At each end of a rail guide block a cap turns four loops of 6 mm balls (0.3 N each) and spreads grease at 10 bar, up to 80 °C. From the block's centre plane, underside and steel end face, balls leave at x ±13.5 and return at ±25.8, heights 5.5 and 15.5; M4 threads lie at ±26.5, 25, and 3 mm holes, 5 deep, at ±29.5, 10.5; the table is at 40.5, the rail's head 26 wide and 21.5 high. The cap holds half-round inner guides (radius 4.2, length 16.6) on the turn axes, retainer tenons (1.6 square, ±12.3, 10.5, ending 12 out), 1 mm bottom strips reaching ±22.5, and a snap-in wiper, 36.1 x 25 x 3.6, with 1.9 mm pegs at ±16.6, 22 and barbs to ±18.6; grease enters by an M8x1 nipple in front, from either side or from the table. We need 100,000 a year.

Ball forces are tiny but the screws clamp for years, so the cap is glass-filled polyamide, injection moulded with its parting at the steel face.

- It is 17 mm thick and 40.1 mm high at the top pad, 0.4 mm under the table.
- The half-turn channels are 6.4 mm wide and flare to 6.8 mm at the steel. Moulded pins of 2.8 mm place them within 0.1 mm.
- Grease grooves 1.5 mm square run on ribs and are closed by the steel face. Dry pockets beside the ribs keep the walls thin.
- The table's port is closed by a 0.66 mm skin until someone pierces it.
- The wiper recess is 4.5 mm deep. The wiper's barbs catch behind a 2.5 mm front wall, in pockets open from below, where a blade can free them.
- Four slides form the two side ports, the top seat and the underside; the front thread's core unscrews. The two outer core holes (±29, 20.5) are only 5.5 mm deep, which leaves a 1.7 mm wall before the wiper's pockets. At 8.5 mm, the depth of the inner two, they would break 0.1 mm into these pockets, and their pins would strike the lower slide.

The model, in CadQuery:

```python
"""End cap. Its face against the body lies on z = 0; y is up."""

import cadquery as cq
from math import cos, pi, radians, sin, sqrt, tan

FIT, LEAD_IN = 0.1, 0.3
DRAFT = 0.6
BED_GAP = 7.5
RAIL_TOP = 29 - BED_GAP
RAIL_HEAD = 26
RAIL_EDGE = 0.8
RAIL_WAIST, WAIST_H, WAIST_RUN = 20, 7.5, (0.7, 2)  # relieved between its grooves, for the retainers and scoops
RAIL_FLARE = 1.5  # below this height the flanks run out to the foot at 45 degrees
BALL, CONTACT = 6, 45  # grade G10, chosen in steps of 2 microns over this size to preload the gauged raceways
PASSAGE, PASSAGE_MOUTH, FUNNEL = 6.4, 6.8, 1.2  # steel and plastic both flare where a passage crosses their joint
GROOVE_R = 0.52 * BALL
ROW_X, RETURN_X, ROW_Z, ROW_PITCH = 13.5, 25.8, 10.5, 10
ROWS = (ROW_Z - ROW_PITCH / 2, ROW_Z + ROW_PITCH / 2)
TURN_X, TURN_R = (ROW_X + RETURN_X) / 2, (RETURN_X - ROW_X) / 2
SHIFT_X, SHIFT_Z = [(GROOVE_R - BALL / 2) * f(radians(CONTACT)) for f in (cos, sin)]  # a groove's centre from its ball's
WALL_X = 13.4
DOVETAIL = 30
SCREW_X = 26.5
SCREW_Z = 25
PIN = 3
PIN_X = 29.5
PIN_L = 3
CAP_T, CAP_TOP, CAP_W, CAP_LOW_W, CAP_STEP_Z = 17, 39.6, 67, 64, (19.5, 23.5)
CAP_CORNER, CAP_EDGE, CAP_WALL, RAIL_GAP = 1.5, 0.6, 2.5, 0.4
PAD_TOP, PAD_W, PAD_R = 40.1, 21, 9
SEAT_D, SEAT_DEPTH, DIMPLE_D, DIMPLE_DEPTH, DIMPLES_AT = 15, 2, 1.5, 0.5, (5.5, 8.5)  # top port, moulded shut; a table squeezes an O-ring 9 x 3 in it by 20%
PORT = 8
PORT_Z = 32
PORT_MOUTH = 9
PORT_SUNK = 0.4
PORT_DEPTH = 9
PORT_BOSS = 12
SIDE_PORT = 4
SIDE_PORT_AT = 9
SIDE_PORT_PITCH, SIDE_PORT_PILOT, SIDE_PORT_L, SIDE_BOSS = 0.7, 3.5, 10, 7
DUCT, CROSS_RIB, UPRIGHT_RIB = 1.5, 4.5, 5  # square grease grooves on ribs, shut by the body's end face
RISER, RISER_DEPTH, WELL_Z, WELL_DEPTH, TOP_DUCT_Z = 2.5, 12.5, 24.5, 10, 37  # with the grooves they hold 0.4 cm3
SCREW_HOLE, HEAD_HOLE, HEAD_DEPTH = 4.9, 7.8, 4.3
RECESS_W, RECESS_TOP, RECESS_R, RECESS_AT = 36, 25, 2.5, 12.5
CORED_W, CORED_Z, SCREW_BOSS, RECESS_SHELL, CORE_R = 61, (24.5, 36.8), 9, 27, 0.8  # dry pockets between the ribs
CORE_HOLE, CORE_HOLES, CORE_DEPTHS = 2.4, ((15.9, 21.5), (29, 20.5)), (8.5, 5.5)  # the outer two end short of the wiper's pockets
POCKET_X, POCKET_AT, POCKET_TOP, TURN_SHELL = (17.7, 29.5), 7, 19.5, 11  # cored from below
SCOOP_X, SCOOP = 14.2, ((3, 3.6), (8, 6.1))  # a scoop's blunt edge: its ends from midway between the rows, and from the body
GUIDE_R = 4.2
GUIDE_TAPER = 2
TONGUE_L, TONGUE_TIP, RAMP_L = 9.5, 2, 3.7
RETAINER_X = RAIL_WAIST / 2 + RAIL_GAP
WING_TIP = 0.4
TENON_X = 12.3
TENON = 1.6
WING = ROW_PITCH / 2 - sqrt((PASSAGE / 2) ** 2 - (ROW_X - RETAINER_X - WING_TIP) ** 2)
END_PLAY = 0.5  # at each end of a key or tongue, which grows 0.3 at 80 C
PEG, PEG_L, PEG_AT = 2, 2, (16.6, 22)
SEAL_T = 1
SEAL_X = (14, 22.5)
SIDES = (1, -1)
ON_FACE = (True, True, False)


def pair(x, *rest):
    return [(side * x, *rest) for side in SIDES]


def both_sides(half):
    """A closed outline from its right half, given from bottom to top."""
    return [*half, *[(-x, y) for x, y in reversed(half)], half[0]]


def rail_section(gap):
    """The rail, with a gap all round."""
    x, top, flare = RAIL_HEAD / 2 + gap, RAIL_TOP + gap, RAIL_FLARE + gap * tan(pi / 8)
    deep, high, (run, rise) = ROW_X + SHIFT_X - RAIL_WAIST / 2, (WAIST_H - gap) / 2, WAIST_RUN
    groove_x, groove_z = ROW_X + SHIFT_X + gap, ROW_PITCH / 2 - SHIFT_Z - gap / 2
    return (
        cq.Sketch()
        .polygon(both_sides([(x + flare, 0), (x, flare), (x, top - RAIL_EDGE), (x - RAIL_EDGE, top)]))
        .push([*pair(groove_x, ROW_Z - groove_z), *pair(groove_x, ROW_Z + groove_z)])
        .circle(GROOVE_R, mode="s")
        .push(pair(groove_x, ROW_Z))
        .polygon(both_sides([(deep - run, -high - rise), (deep, -high), (deep, high), (deep - run, high + rise)]), mode="s")
        .reset()
    )


def funnels():
    """The flared mouths of both turns of one leg."""
    funnel = cq.Solid.makeCone(PASSAGE_MOUTH / 2, BALL / 2, FUNNEL)
    return cq.Workplane().rarray(2 * TURN_R, ROW_PITCH, 2, 2).eachpoint(lambda at: funnel.moved(at))


def turn_room():
    """Both half-turn channels of one leg and the seat of the inner turn piece, about the axis of the turn."""
    slope, r, row, seat = tan(radians(GUIDE_TAPER)), PASSAGE / 2, ROW_PITCH / 2, GUIDE_R + 1.5 * FIT
    return (
        cq.Workplane()
        .moveTo(0, 0)
        .lineTo(0, row + r + TURN_R * slope)
        .lineTo(TURN_R, row + r)
        .threePointArc((TURN_R + r, row), (TURN_R, row - r))
        .lineTo(seat, row - r - (TURN_R - seat) * slope)
        .lineTo(seat, 0)
        .close()
        .revolve(180, (0, 0, 0), (0, -1, 0))
        .mirror("XZ", union=True)
        .union(funnels())
    )


def cap_ducts():
    """Grease grooves across the cap and down to each turn piece, a riser to each port, a well beside each screw, and a slot under the top port."""
    ducts = (
        cq.Workplane(origin=(0, PORT_Z, 0))
        .box(2 * TURN_X, DUCT, DUCT, centered=ON_FACE)
        .union(
            cq.Workplane()
            .pushPoints(pair(TURN_X, (PORT_Z + ROWS[1]) / 2))
            .box(DUCT, PORT_Z - ROWS[1], DUCT, centered=ON_FACE)
        )
    )
    for places, depth in (([(0, PORT_Z)], CAP_T - PORT_DEPTH), (pair(TURN_X, PORT_Z), RISER_DEPTH), (pair(TURN_X, WELL_Z), WELL_DEPTH)):
        ducts = ducts.union(cq.Workplane().pushPoints(places).circle(RISER / 2).extrude(depth, taper=DRAFT))
    return ducts.union(
        cq.Workplane(origin=(0, (PORT_Z + TOP_DUCT_Z) / 2, 0))
        .rect(DUCT, TOP_DUCT_Z - PORT_Z)
        .extrude(DIMPLES_AT[0] + DIMPLE_D, taper=DRAFT)
    )


def boss(w, h, at):
    """A rectangular boss that rises from this point and widens with the draft."""
    wider = 2 * CAP_T * tan(radians(DRAFT))
    return (
        cq.Workplane(origin=at)
        .rect(w, h)
        .workplane(offset=CAP_T)
        .rect(w + wider, h + wider)
        .loft(ruled=True)
    )


def cap_coring():
    """Dry pockets on both sides of the ducts' ribs, round the bosses of ports, screws and recess."""
    plan = (
        cq.Sketch()
        .push([(0, sum(CORED_Z) / 2)])
        .rect(CORED_W, CORED_Z[1] - CORED_Z[0])
        .push([(0, PORT_Z)])
        .rect(2 * TURN_X, CROSS_RIB, mode="s")
        .push([(0, CAP_TOP / 2), *pair(TURN_X, CAP_TOP / 2)])
        .rect(UPRIGHT_RIB, CAP_TOP, mode="s")
        .push(pair(SCREW_X, SCREW_Z))
        .rect(2 * (SCREW_X - TURN_X), SCREW_BOSS, mode="s")
        .reset()
        .vertices()
        .fillet(CORE_R)
    )
    coring = cq.Workplane().placeSketch(plan).extrude(CAP_T - CAP_WALL, taper=DRAFT)
    for w, h, at in (
        (PORT_BOSS, PORT_BOSS, (0, PORT_Z, CAP_T - PORT_DEPTH - CAP_WALL)),
        (2 * TURN_X, RECESS_SHELL, (0, RECESS_SHELL / 2, RECESS_AT - CAP_WALL)),
        *[(CAP_W - 2 * TURN_X, SIDE_BOSS, at) for at in pair(CAP_W / 2, PORT_Z, SIDE_PORT_AT)],
    ):
        coring = coring.cut(boss(w, h, at))
    side_bosses = (
        cq.Workplane("ZY", origin=(TURN_X, PORT_Z, SIDE_PORT_AT))
        .circle(SIDE_BOSS / 2)
        .extrude(-(CAP_W - 2 * TURN_X))
        .mirror("YZ", union=True)
    )
    coring = coring.cut(side_bosses)
    for place, depth in zip(CORE_HOLES, CORE_DEPTHS):
        coring = coring.union(cq.Workplane().pushPoints(pair(*place)).circle(CORE_HOLE / 2).extrude(depth, taper=DRAFT))
    return coring


def cap_hollows():
    """What opens towards the body: pockets, ducts, ball turns, rail opening, undercut seal rebates and the retainers' seats."""
    room = turn_room()
    rail = (
        cq.Workplane()
        .placeSketch(
            rail_section(RAIL_GAP + 2 * FIT),
            rail_section(RAIL_GAP).moved(cq.Location((0, 0, RECESS_AT))),
        )
        .loft()
    )
    scoops = (
        cq.Workplane("YZ", origin=(0, ROW_Z, 0))
        .polyline([(SCOOP[0][0], 0), *SCOOP, (SCOOP[1][0], 0)])
        .close()
        .extrude(SCOOP_X, both=True)
        .mirror("XZ", (0, ROW_Z, 0), union=True)
    )
    rebate = (
        cq.Workplane()
        .placeSketch(*[
            cq.Sketch()
            .polygon(both_sides([(seal_back(z) + play, z) for z in (-FIT, SEAL_T - 1.5 * FIT + play)]))
            .moved(cq.Location((0, 0, at)))
            for at, play in ((0, 1.5 * FIT), (RECESS_AT, 0))
        ])
        .loft()
    )
    seats = (
        cq.Workplane()
        .placeSketch(*[
            cq.Sketch()
            .rect(2 * (WALL_X + FIT + play), high + 2 * FIT)
            .moved(cq.Location((0, ROW_Z, at)))
            for at, high, play in (
                (0, 2 * WING + 2 * FIT, 2 * FIT),
                (RAMP_L + END_PLAY, 2 * WING, 1.5 * FIT),
                (TONGUE_L + END_PLAY, TONGUE_TIP, FIT / 2),
            )
        ])
        .loft(ruled=True)
    )
    tenons = (
        cq.Workplane(origin=(0, 0, TONGUE_L))
        .pushPoints(pair(TENON_X, ROW_Z))
        .box(TENON + 2 * FIT, TENON + 2 * FIT, RECESS_AT - TONGUE_L, centered=ON_FACE)
    )
    hollows = cap_coring().union(cap_ducts())
    for place in pair(TURN_X, ROW_Z, 0):
        hollows = hollows.union(room.translate(place))
    return hollows.union(rail).union(scoops).union(rebate).union(seats).union(tenons)


def pocket_section(inset):
    """A pocket's outline above the shell of the turns, drawn in by the inset."""
    return (
        cq.Sketch()
        .push([(sum(POCKET_X) / 2, (POCKET_AT + CAP_T - CAP_WALL) / 2)])
        .rect(POCKET_X[1] - POCKET_X[0] - 2 * inset, CAP_T - CAP_WALL - POCKET_AT - 2 * inset)
        .push([(TURN_X, 0)])
        .circle(TURN_SHELL + inset, mode="s")
        .reset()
    )


def cap_pockets():
    """What opens downward: a pocket behind each pair of turns, in which the wiper catches and from which a blade frees it."""
    return (
        cq.Workplane("XZ")
        .placeSketch(
            pocket_section(0),
            pocket_section(POCKET_TOP * tan(radians(DRAFT))).moved(cq.Location((0, 0, -POCKET_TOP))),
        )
        .loft()
        .mirror("YZ", union=True)
    )


def cap_seat():
    """The O-ring seat of the top port, with two dimples; it is pierced at the one nearer the body."""
    floor, r = PAD_TOP - SEAT_DEPTH, SEAT_D / 2
    dimples = (
        cq.Workplane("XZ", origin=(0, floor, 0))
        .pushPoints([(0, at) for at in DIMPLES_AT])
        .circle(DIMPLE_D / 2)
        .extrude(DIMPLE_DEPTH, taper=30)
    )
    return (
        cq.Workplane(origin=(0, 0, CAP_T / 2))
        .moveTo(0, floor)
        .lineTo(r, floor)
        .lineTo(r, PAD_TOP - LEAD_IN)
        .lineTo(r + LEAD_IN, PAD_TOP)
        .lineTo(0, PAD_TOP)
        .close()
        .revolve(360, (0, 0, 0), (0, 1, 0))
        .union(dimples)
    )


def side_ports():
    """On each side a lead-in, the pilot of the plug's thread, and a hole on to the riser."""
    steps = ((SIDE_PORT + 2 * FIT, SIDE_PORT_PITCH), (SIDE_PORT_PILOT, SIDE_PORT_L + FIT), (DUCT + 2 * FIT, CAP_W / 2 - TURN_X - RISER / 5))
    port = cq.Workplane("YZ", origin=(CAP_W / 2, PORT_Z, SIDE_PORT_AT))
    for d, depth in steps:
        port = port.moveTo(0, 0).circle(d / 2).extrude(-depth, taper=DRAFT)
    return port.mirror("YZ", union=True)


def seal_back(z):
    """The bottom seal's outer edge at this height; it leans like a dovetail's flank."""
    return SEAL_X[1] - (SEAL_T - z) * tan(radians(DOVETAIL))


outline = (
    cq.Sketch()
    .polygon(both_sides([(CAP_LOW_W / 2, 0), (CAP_LOW_W / 2, CAP_STEP_Z[0]), (CAP_W / 2, CAP_STEP_Z[1]), (CAP_W / 2, CAP_TOP)]))
    .vertices()
    .fillet(CAP_CORNER)
)
pad = (
    cq.Sketch()
    .push([(0, CAP_T / 2)])
    .circle(PAD_R)
    .reset()
    .polygon(both_sides([(PAD_W / 2, 0), (PAD_R - FIT, CAP_T / 2)]))
    .clean()
    .push([(0, CAP_T / 2 - FIT)])
    .rect(CAP_W, CAP_T - 2 * FIT, mode="i")
    .reset()
)
recess = cq.Sketch().rect(RECESS_W + FIT, 2 * RECESS_TOP + FIT).vertices().fillet(RECESS_R)

cap = (
    cq.Workplane()
    .placeSketch(outline)
    .extrude(CAP_T, taper=DRAFT)
    .faces(">Z")
    .edges()
    .fillet(CAP_EDGE)
    .union(cq.Workplane("XZ", origin=(0, PAD_TOP, 0)).placeSketch(pad).extrude(CAP_WALL))
    .cut(cq.Workplane(origin=(0, 0, CAP_T)).placeSketch(recess).extrude(RECESS_AT - CAP_T, taper=DRAFT))
    .cut(cap_hollows())
    .cut(cap_pockets())
    .cut(cap_seat())
    .cut(cq.Workplane(origin=(0, 0, RECESS_AT)).pushPoints(pair(*PEG_AT)).circle(PEG / 2).extrude(-PEG_L - END_PLAY))
)
cap = (
    cap.faces(">Z")
    .workplane(origin=(0, PORT_Z, CAP_T))
    .cboreHole(PORT, PORT_MOUTH, PORT_SUNK, PORT_DEPTH)
    .cut(side_ports())
)
for hole, depth in ((HEAD_HOLE, HEAD_DEPTH), (SCREW_HOLE, CAP_T)):
    cap = cap.cut(
        cq.Workplane(origin=(0, 0, CAP_T))
        .pushPoints(pair(SCREW_X, SCREW_Z))
        .circle(hole / 2)
        .extrude(-depth, taper=DRAFT)
    )
pins = cq.Workplane(origin=(0, 0, -PIN_L)).pushPoints(pair(PIN_X, ROW_Z)).circle(PIN / 2 - FIT).extrude(PIN_L)
cap = cap.union(pins).faces("<Z").edges().chamfer(LEAD_IN)

result = cap
```
